This rod moves a rubber seal up and down in one channel of a twelve-channel pipette; 36,000 are needed a year. Measured down from the top of the bar that carries it, the bar is 2 mm thick with a 3.3 mm hole, a fixed shelf above the cylinder has a 3.6 mm hole, and the seal grips with a 1.54 mm neck from 37.4 to 39.0 mm over a 2.1 mm pocket that ends at 39.7 mm; a spring finger, resting 1.35 mm above the bar, should be lifted by about 0.25 mm to hold the rod down. The bar travels 18.5 mm, which takes the rod deep into a 4.0 mm bore that only the seal may touch, against up to 0.5 N of drag, and all of it is autoclaved at 121 °C.

A straight 3 mm shaft clears the cylinder by 0.5 mm all round, so only the seal touches the bore. That also lets me mould the piston in PEI with the parting along its axis, since a faint line on the shaft does no harm. PEI keeps its shape in the steam.

The head is 4.2 mm across and rests on the bar around the 3.3 mm hole. It is 1.6 mm high, 0.25 mm more than the finger's rest height, so the finger always presses it down and there is no end play. The shaft has 0.15 mm around it in the bar and can centre itself in its cylinder. The head's top is coned to a small flat, which keeps the finger's push near the axis.

At the lower end, a 1.6 mm groove and a 2.1 mm knob hold the seal. The knob tapers, so that the rubber can be pushed over it.

The part in CadQuery (millimetres):

```python
"""Piston, head up. The lower end of the seal's groove is z = 0, and the top of the bar is z = 39"""

import cadquery as cq

SEAL_Z, SEAL_L, GROOVE_D, KNOB_D, KNOB_L = 35.5, 1.6, 1.6, 2.1, 0.7
PISTON_D, PISTON_HEAD_D, PISTON_HEAD_T = 3, 4.2, 1.6
BAR_TOP = 74.5

r, head = PISTON_D / 2, BAR_TOP - SEAL_Z
piston = (
    cq.Workplane("XZ")
    .polyline([
        (0, -KNOB_L),
        (GROOVE_D / 2 - 0.2, -KNOB_L),
        (KNOB_D / 2, -0.4),
        (KNOB_D / 2, 0),
        (GROOVE_D / 2, 0),
        (GROOVE_D / 2, SEAL_L),
        (r, SEAL_L),
        (r, head),
        (PISTON_HEAD_D / 2, head),
        (PISTON_HEAD_D / 2, head + PISTON_HEAD_T - 0.5),
        (0.6, head + PISTON_HEAD_T),
        (0, head + PISTON_HEAD_T),
    ])
    .close()
    .revolve(360, (0, 0, 0), (0, 1, 0))
)

result = piston
```
